A 27 kg spraying drone stands on four straight legs that splay outward by 20 degrees from the hub to two skids. Each leg sits in an 18.2 mm bore at the skid and an 18.1 mm bore at the hub, with 402 mm between the two shoulders it rests on, and passes through an 18.2 mm clamp that carries the tank. M3 screws cross it 20 mm from the lower end, in the plane of the splay, and 207.7 and 390.4 mm from that end, square to that plane. A touch-down at 1.5 m/s puts ½ x 27 x 1.5² = 30 J into the four, and they must spring back. Workshops replace bent ones themselves.

The leg is the landing spring, so the alloy matters more than the shape. 7075-T6 is hardly stiffer than 6061 but yields at nearly twice the stress, so it stores about three times the energy before it stays bent.

The seats call for 18 mm tube. With a 3 mm wall it has a section modulus of 460 mm³ and weighs 160 g at 402 mm. It is sawn square and drilled in a jig, which a repair workshop can copy.

Landing bends the leg in the plane of its splay. The two upper holes, 3.2 mm, run square to that plane and so lie on the neutral axis, where they cost little strength. The 3.4 mm hole at the skid does lie in the bending plane, but so near the end that the moment there is small. The landing sets the wall. Bending freely over the 390 mm from hub to skid, a leg stores 503² x 460 x 390 / (6 x 71 700 x 9) = 11.7 J at yield. That makes 47 J for the four, and the tank, which ties them together halfway up, cuts it to about 42 J, against the landing's 30 J. A 1.5 mm wall would save 72 g a leg, but the four would then store 30 J at best and about 27 J with the tank, and stay bent. Whether the legs survive the full 30 J is still to be shown by a drop test. It must take in the hub's sockets and the tank's clamps too, since at the same energy these stiffer legs push about a quarter harder on them than 1.5 mm ones would.

The model, in FreeCAD:

```python
"""Leg."""

import math

import FreeCAD as App
import Part
from FreeCAD import Vector

ARM_Z = 430
CLEAR = {3: 3.4, 4: 4.5, 5: 5.5, 6: 6.6}  # ISO 273 clearance holes
PLATE_T = 2.5
CLAMP_H = 40
LOWER_TOP = ARM_Z - CLAMP_H / 2
LOWER_Z = LOWER_TOP - PLATE_T
LEG_D = 18
LEG_WALL = 3  # at 1.5 the legs would stay bent after a 30 J landing
LEG_L = 402
LEG_SPLAY = 20
SKID_Z = 12.5
TEE_SEAT = 12
TEE_SCREW = 32
BARREL_SCREW = 18
EAR_TOP = 202


def leg_run(z):
    """How far up a leg, from the skid's axis, the height z lies."""
    return (z - SKID_Z) / math.cos(math.radians(LEG_SPLAY))


def ring(outer_d, bore, z0, z1):
    outer = Part.makeCylinder(outer_d / 2, z1 - z0, Vector(0, 0, z0))
    inner = Part.makeCylinder(bore / 2, z1 - z0 + 2, Vector(0, 0, z0 - 1))
    return outer.cut(inner)


def across(z, d, outer):
    """A hole right through a round piece, along x."""
    return Part.makeCylinder(d / 2, outer + 2, Vector(outer / 2 + 1, 0, z), Vector(-1, 0, 0))


LEG_SCREW_RUNS = [leg_run(LOWER_Z) - BARREL_SCREW, leg_run(EAR_TOP) + BARREL_SCREW]
LEG_HOLES = [across(TEE_SCREW - TEE_SEAT, CLEAR[3], LEG_D),
             *[Part.makeCylinder(3.2 / 2, LEG_D + 2, Vector(0, LEG_D / 2 + 1, run - TEE_SEAT), Vector(0, -1, 0))
               for run in LEG_SCREW_RUNS]]

result = ring(LEG_D, LEG_D - 2 * LEG_WALL, 0, LEG_L)
for hole in LEG_HOLES:
    result = result.cut(hole)

Part.show(result)
```
